Link between a robot's shoulder and elbow; 1,200 a year, as light as possible. Datum: shoulder axis at its reducer's face; x forward, z toward the elbow, w outboard. Angles run from x toward z.

- Shoulder reducer: 160 spigot. Groups at 30°, 150°, 270°: five M10, 17° apart, on a 126 circle; one M12 on 72. A steel plate, 5 thick, lies under the heads of each group and spreads their load over the casting. Vent at the centre; grease leaves at 210° and 330°, radius 63.
- Elbow reducer: z 790, w −20, 110 spigot, nine M10 on 84, one toward the shoulder. Grease leaves from radius 27.
- Stop contacts: 213° and 275°, radius 124.5, w −31, 20 across, 24 kN.
- Cable cover: M6 at x ±44, z 204 and 625, w 90.
- Cable ties, M5, x 0: z 95 (w 95.5); 260, 470, 676 (w 90); 812 (w 48). Earth M5: z 340, w 90.

Peaks: 3,000 N m shoulder, 1,020 elbow. Dust, splashes.

Every kilogram here is lifted by the shoulder, so I want a closed box in aluminium. A sand casting in A356 gives it in one piece with both hubs, and 1,200 a year pays for pattern and cores.

The beam is 156 mm wide in the bending plane and 96 deep, with walls of about 10. As a plain box that is 185 cm³ of section modulus, so 3,000 N m gives 16 MPa, somewhat more with the rounded corners. Three 46 mm holes in the inboard wall carry the core. They lie near the neutral axis, where they cost little strength.

The shoulder hub has a 22 mm floor under its bolts, stiffened by three ribs between the bolt groups. The elbow hub is 28 thick, and its M10 threads run right through into the hollow. The stop cam is cast on as a rib from 213° to 275°, its crest 10 mm beyond the contact's centre so that the whole 20 mm face bears.

The pads for cover and earth, cast 5.5 too high, and the tie pad at z 95 also support the casting while it is milled.

The part in build123d (millimetres):

```python
"""Lower arm. The origin lies on the shoulder axis, 128 mm inboard of the reducer's face, and y points inboard: w = -y - 128."""

import functools
import math
from build123d import *

LOWER_ARM = 790
RANGE = {"J1": (-185, 185), "J2": (-100, 160), "J3": (-273, 185), "J4": (-200, 200), "J5": (-180, 180), "J6": (-450, 450)}
STOCK = 3
LEAD_IN = 0.5
GREASE_WAY = 6.75
DRILL_TIP = {140: 0.182, 118: 0.3}  # its height in diameters, by its angle
DRAFT = math.tan(math.radians(1.5))  # of the castings
PITCH = {3: 0.5, 4: 0.7, 5: 0.8, 6: 1, 8: 1.25, 10: 1.5, 12: 1.75, 14: 2, 16: 2}
CLEAR = {3: 3.4, 4: 4.5, 5: 5.5, 6: 6.6, 8: 9, 10: 11, 12: 13.5, 14: 15.5, 16: 18}
J2_OUTPUT = -128
J2_SEAT = -150
J2_CARRIER_D = 160
J2_OUTER_PCD, J2_INNER_PCD, J2_GROUPS, J2_BOLT_STEP = 126, 72, (30, 150, 270), 17
J2_CRANKS = (90, 210, 330)
PLUG_BOSS_H = 12
OVERRUN, STOP_HALF, CAM_TO, CAM_R = 2, 17, 275, 124.5
STOP_ANGLE = CAM_TO - RANGE["J2"][0] + OVERRUN + STOP_HALF - 360
CAM_FROM = STOP_ANGLE + STOP_HALF + RANGE["J2"][1] + OVERRUN
CRUSH_D = 20
ARM_INNER, ARM_OUTER, ARM_PARTING, ARM_HALF, ARM_WALL = -120, -216, -138, 78, 10
ARM_PAD, ARM_FEET, ARM_TIP, HUB_RIM, HUB_SLOPE = -218, 5.5, -174, -201, 0.2
CORE_HOLES, CORE_HOLE_D = (260, 470, 676), 46
COVER_SCREW_X = 44
COVER_SCREW_Z = (204, 625)
ARM_TIES, TIP_TIE = (95, *CORE_HOLES), 812
J3_OUTPUT = -108
J3_CARRIER_D = 110
J3_CARRIER_PCD = 84
J3_CRANK_R = 27
J3_CARRIER_BOLTS = 9


def up(x, y, z):
    return Pos(x, y, z)


def right(x, y, z):
    return Pos(x, y, z) * Rot(90, 0, 0)


def left(x, y, z):
    return Pos(x, y, z) * Rot(-90, 0, 0)


def front(x, y, z):
    return Pos(x, y, z) * Plane.YZ.location


def rear(x, y, z):
    return front(x, y, z) * Rot(180, 0, 0)


def polar(r, angle):
    return r * math.cos(math.radians(angle)), r * math.sin(math.radians(angle))


def ring(at, pcd, count, first=0):
    """Places on a pitch circle: so many evenly spaced, or at the angles listed."""
    angles = [first + 360 * k / count for k in range(count)] if isinstance(count, int) else count
    return [at * Pos(*polar(pcd / 2, a)) for a in angles]


def grid(at, xs, ys):
    return [at * Pos(x, y) for x in xs for y in ys]


def raised(places, height):
    return [at * Pos(0, 0, height) for at in places]


def corners(points, radius=0):
    """The circles that round a polygon's corners; a third number is that corner's own radius."""
    circles = []
    for before, here, after in zip(points[-1:] + points[:-1], points, points[1:] + points[:1]):
        a, b = (Vector(*here[:2]) - Vector(*before[:2])).normalized(), (Vector(*after[:2]) - Vector(*here[:2])).normalized()
        r = math.copysign(here[2] if len(here) > 2 else radius, a.cross(b).Z)
        centre = Vector(*here[:2]) + Vector(-a.Y - b.Y, a.X + b.X) * (r / (1 + a.dot(b)))
        circles.append((centre.X, centre.Y, r))
    return circles


def oblong(x0, y0, x1, y1, radius=0):
    return corners([(x0, y0), (x1, y0), (x1, y1), (x0, y1)], radius)


def grown(circles, by):
    return [(x, y, r + by) for x, y, r in circles]


def arcs(circles, inset=0, least=1.0):
    """Each circle's arc (x, y, r, from, to) on the outline moved in by inset; angles are those of the outward normal."""
    if len(circles) == 1:
        return [(*circles[0][:2], circles[0][2] - inset, 0, 360)]
    normals = [
        math.degrees(math.atan2(b[1] - a[1], b[0] - a[0]) - math.acos((a[2] - b[2]) / math.dist(a[:2], b[:2])))
        for a, b in zip(circles, circles[1:] + circles[:1])
    ]
    result = []
    for (x, y, r), start, end in zip(circles, normals[-1:] + normals[:-1], normals):
        sweep = (end - start) % 360 if r > 0 else -((start - end) % 360) if r < 0 else (end - start + 180) % 360 - 180
        kept = max(r - inset, min(r, least)) if r > 0 else min(r - inset, max(r, -least)) if r < 0 else 0
        dx, dy = polar((r - inset - kept) / math.cos(math.radians(sweep / 2)), start + sweep / 2)
        result.append((x + dx, y + dy, kept, start, start + sweep))
    return result


def outline(circles, inset=0):
    """The sketch inside those circles and their tangents."""
    parts = arcs(circles, inset)
    with BuildSketch() as sketch:
        if len(parts) == 1:
            with Locations(parts[0][:2]):
                Circle(parts[0][2])
        else:
            points = [[Vector(x, y) + Vector(*polar(r, a)) for a in (a0, (a0 + a1) / 2, a1)] for x, y, r, a0, a1 in parts]
            with BuildLine():
                for here, after in zip(points, points[1:] + points[:1]):
                    if (here[0] - here[2]).length > 1e-6:
                        ThreePointArc(*here)
                    Line(here[2], after[0])
            make_face()
    return sketch.sketch.face()


FEATURES = []  # the features drawn so far, with their sizes, for the machine programs


def note(kind, **sizes):
    FEATURES.append({"kind": kind, **sizes})


def prism(at, circles, height, mode=Mode.ADD):
    extrude(at * outline(circles), height, dir=Plane(at).z_dir, mode=mode)


def rod(at, d, height, mode=Mode.ADD):
    with Locations(*(at if isinstance(at, list) else [at])), Locations((0, 0, height / 2)):
        Cylinder(d / 2, abs(height), mode=mode)


def tapered(at, circles, levels, ease=(0, 0), mode=Mode.ADD):
    """A loft of one outline through levels (height, inset), its lower and upper edge rounded by ease."""
    with BuildPart(mode=Mode.PRIVATE) as feature:
        loft([at * Pos(0, 0, h) * outline(circles, inset) for h, inset in levels], ruled=True)
        for (h, _), r in zip((levels[0], levels[-1]), ease):
            if r:
                level = Plane(at).offset(h)
                fillet([e for e in feature.edges() if abs(level.to_local_coords(e @ 0.5).Z) < 1e-4], r)
    add(feature.part, mode=mode)


def drafted(at, circles, below, above, ease=(0, 0), mode=Mode.ADD):
    """A cast or moulded pad that narrows both ways from the parting."""
    tapered(at, circles, [(h, abs(h) * DRAFT) for h in sorted({-below, 0, above})], ease, mode)


def revolved(points, at=Pos(), mode=Mode.ADD, arc=360):
    """A profile (r, z) or (r, z, corner radius), anticlockwise, revolved about z."""
    revolve(at * Rot(90, 0, 0) * outline(corners(points)), Axis(at.position, Plane(at).z_dir), arc, mode=mode)


def deburred(*places):
    """The open rims of the cut faces at these places are broken; too fine to draw on a cast or bent outline"""
    for at in places:
        note("rim", at=at)


def pocket(at, circles, depth):
    note("pocket", at=at, circles=circles, depth=depth)
    prism(at, circles, -depth, Mode.SUBTRACT)


def sunk(places, profile):
    with BuildPart(mode=Mode.PRIVATE) as cutter:
        revolved(profile)
    with Locations(*places):
        add(cutter.part, mode=Mode.SUBTRACT)


def bored(places, d, depth, seat=False):
    """A flat-bottomed bore, counterbore or spot face; a seat is finished to H8 and has a lead-in."""
    places = places if isinstance(places, list) else [places]
    note("bore", places=places, d=d, depth=depth, seat=seat)
    mouth = [(d / 2, -LEAD_IN), (d / 2 + LEAD_IN, 0)] if seat else [(d / 2, 0)]
    sunk(places, [(0, -depth), (d / 2, -depth), *mouth, (0, 0)])


def grooved(at, circles, width, depth):
    """A groove milled along an outline."""
    note("groove", at=at, circles=circles, width=width, depth=depth)
    with BuildSketch(mode=Mode.PRIVATE) as track:
        add(outline(circles, -width / 2))
        add(outline(circles, width / 2), mode=Mode.SUBTRACT)
    extrude(at * track.sketch.face(), -depth, dir=Plane(at).z_dir, mode=Mode.SUBTRACT)


def drilled(places, d, depth, ream=False, tip=140):
    note("hole", places=places, d=d, depth=depth, ream=ream)
    sunk(places, [(0, -depth - DRILL_TIP[tip] * d), (d / 2, -depth), (d / 2, 0), (0, 0)])


def tapped(places, m, depth):
    """A thread at its major diameter, over a tap drill three pitches deeper."""
    note("tap", places=places, m=m, depth=depth)
    core, deep = m - PITCH[m], depth + 3 * PITCH[m]
    sunk(places, [(0, -deep - 0.182 * core), (core / 2, -deep), (core / 2, -depth), (m / 2, -depth), (m / 2, 0), (0, 0)])


def zero_mark(*places):
    """Witness marks: those on the two sides of a joint stand in line at its zero"""
    for at in places:
        drilled([at * Pos(0, 0, 0.5)], 3, 1.5)


HUB = right(0, J2_SEAT, 0)
HUB_BOLTS = ring(HUB, J2_OUTER_PCD, [a + k * J2_BOLT_STEP for a in J2_GROUPS for k in range(-2, 3)])
HUB_INNER_BOLTS = ring(HUB, J2_INNER_PCD, J2_GROUPS)
HUB_PLUGS = raised([HUB, *ring(HUB, J2_OUTER_PCD, J2_CRANKS[1:])], PLUG_BOSS_H)  # a vent, and the outlets over two of the cranks
HUB_GROUPS = [HUB * Rot(0, 0, angle) for angle in J2_GROUPS]
GROUP_HOLES = [polar(J2_OUTER_PCD / 2, k * J2_BOLT_STEP) for k in range(-2, 3)]
PRESSURE_PLATE = [*((x, y, 11) for x, y in GROUP_HOLES), (J2_INNER_PCD / 2, 0, 13)]
ARM_COVER_SCREWS = grid(right(0, ARM_PAD, 0), (-COVER_SCREW_X, COVER_SCREW_X), COVER_SCREW_Z)
ARM_MOUNTS = [right(0, ARM_PAD - ARM_FEET, ARM_TIES[0]), *grid(right(0, ARM_PAD, 0), [0], ARM_TIES[1:]), right(0, ARM_TIP - 2, TIP_TIE)]
J3_HUB = left(0, J3_OUTPUT, LOWER_ARM)
J3_OUTLET = up(0, J3_OUTPUT - 8, LOWER_ARM + 78)
ARM_EARTH = right(0, ARM_PAD, 340)


@functools.cache
def arm_skin():
    parting = right(0, ARM_PARTING, 0)
    inner, outer, tip = ARM_PARTING - ARM_INNER, ARM_PARTING - ARM_OUTER, ARM_PARTING - ARM_TIP
    with BuildPart() as part:
        beam = [(0, 60, ARM_HALF), (0, LOWER_ARM - 6, ARM_HALF)]
        tapered(parting, beam, [(inner, 1), (0, 0), (outer - 16, 4), (outer, 17)], (6, 10))
        slope = corners([(-240, 690), (ARM_TIP + 2, 792), (ARM_TIP + 2, 900), (-240, 900)])
        prism(front(-100, 0, 0), slope, 200, Mode.SUBTRACT)
        tapered(parting, [(0, 0, 113), (0, 205, 70)], [(inner + 0.5, 1), (0, 0), (36, 2), (outer - 1, 18)], (3, 5))
        tapered(parting, [(0, 0, 110), (48, 72, 34), (-48, 72, 34)], [(0, 0), (48, 2), (outer + 7, 15)], (0, 4))
        bevel = [(-240, 120), (-240, -120), *((HUB_RIM - HUB_SLOPE * z, z) for z in (-120, 120))]
        prism(front(-130, 0, 0), corners(bevel), 260, Mode.SUBTRACT)
        tapered(parting, [(0, LOWER_ARM - 110, 70), (0, LOWER_ARM, 85)], [(inner + 0.5, 1), (0, 0), (tip, 3)], (3, 12))
        revolved([(0, -28), (120, -28), (121, 0), (120.5, 10, 6), (0, 10)], parting)
        crest = CAM_R + CRUSH_D / 2
        revolved([(100, -52), (crest, -52, 2), (crest + 1, 0), (crest + 0.5, 12, 5), (100, 12)], parting * Rot(0, 0, CAM_FROM), arc=CAM_TO - CAM_FROM)
        drafted(left(0, ARM_PARTING, LOWER_ARM), [(0, 0, 80)], 0, J3_OUTPUT + 4 + STOCK - ARM_PARTING)
        for at in raised([*ARM_COVER_SCREWS, ARM_EARTH], ARM_FEET) + ARM_MOUNTS:  # the casting lies on the six that reach w 95.5 to be milled
            drafted(at * Pos(0, 0, -12), [(0, 0, 12)], 0, 12)
        with BuildPart(mode=Mode.SUBTRACT):
            tapered(HUB * Pos(0, 0, 2), [(0, 0, 80), (44, 55, 24), (-44, 55, 24)], [(0, 0), (80, -4)], (4, 0))
            tapered(HUB, oblong(-5, 10, 5, 100, 4), [(0, 0), (26, 1)], (0, 2), Mode.SUBTRACT)
            drafted(HUB, [(0, 0, 13)], 0, PLUG_BOSS_H + 2, (0, 2), Mode.SUBTRACT)
            for angle in J2_CRANKS[1:]:
                tapered(HUB * Rot(0, 0, angle), oblong(6, -4.5, 58, 4.5, 4), [(0, 0), (11, 0.5)], (0, 2), Mode.SUBTRACT)
                drafted(HUB * Rot(0, 0, angle), [(J2_OUTER_PCD / 2, 0, 12), (84, 0, 12)], 0, PLUG_BOSS_H + 2, (0, 2), Mode.SUBTRACT)
        revolved([(0, -60), (114.5, -60), (113.5, -13, 3), (92, -13, 2), (91, -17), (0, -17)], parting, Mode.SUBTRACT)
    return part.part


@functools.cache
def arm_room():
    """The box section's hollow and the three holes that carry its core."""
    with BuildPart() as part:
        half, deep = ARM_HALF - ARM_WALL, ARM_INNER - ARM_OUTER - 2 * ARM_WALL
        tapered(right(0, ARM_INNER - ARM_WALL, 0), oblong(-half, 126, half, 712, 30), [(0, 1), (8, 0), (deep - 14, 4), (deep, 15)], (6, 6))
        tapered(right(0, ARM_PARTING + 2, 0), [(0, 690, 60), (0, LOWER_ARM, 72)], [(0, 0), (ARM_PARTING + 2 - ARM_TIP - ARM_WALL, 2)], (6, 6))
        rod([left(0, ARM_INNER - 20, z) for z in CORE_HOLES], CORE_HOLE_D, 55)
    return part.part


@functools.cache
def arm_casting():
    return arm_skin() - arm_room()


with BuildPart() as part:
    add(arm_casting())
    bored(left(0, J2_OUTPUT + 8, 0), 190, 4)
    bored(left(0, J2_OUTPUT + 4, 0), J2_CARRIER_D, 4, seat=True)
    bored(J3_HUB * Pos(0, 0, 8), 166, 4)
    bored(J3_HUB * Pos(0, 0, 4), J3_CARRIER_D, 4, seat=True)
    tapped(ring(J3_HUB, J3_CARRIER_PCD, J3_CARRIER_BOLTS, 90), 10, 31)
    _, level, flat = J3_OUTLET.position
    grooved(J3_HUB, [(0, 0, J3_CRANK_R)], 8.5, 3)
    drilled([left(0, J3_OUTPUT, LOWER_ARM + J3_CRANK_R)], 8, J3_OUTPUT - level + 4, tip=118)
    pocket(left(0, J3_OUTPUT + 8, flat), oblong(-44, -30, 44, 0, 11), 24)
    drilled([J3_OUTLET], GREASE_WAY, flat - LOWER_ARM - J3_CRANK_R)
    tapped([J3_OUTLET], 8, 12)
    for at in HUB_GROUPS:
        pocket(at * Pos(0, 0, 4), grown(PRESSURE_PLATE, 0.7), 4)
    bored(raised(HUB_PLUGS, 3), 16, 3)
    drilled(HUB_BOLTS, CLEAR[10], J2_OUTPUT - J2_SEAT + 1)
    drilled(HUB_INNER_BOLTS, CLEAR[12], J2_OUTPUT - J2_SEAT + 1)
    drilled(HUB_PLUGS, GREASE_WAY, J2_OUTPUT - J2_SEAT + PLUG_BOSS_H + 1)
    tapped([*HUB_PLUGS, rear(-112.1, -158, 0)], 8, 12)
    bored(raised([*ARM_COVER_SCREWS, ARM_EARTH], ARM_FEET + 1), 26, ARM_FEET + 1)
    tapped(ARM_COVER_SCREWS, 6, 15)
    tapped([*ARM_MOUNTS, ARM_EARTH], 5, 14)
    zero_mark(rear(-79.2, J3_OUTPUT - 1, LOWER_ARM), up(0, ARM_INNER + 6, 120.1))
    deburred(J3_HUB * Pos(0, 0, 4))

result = part.part
```
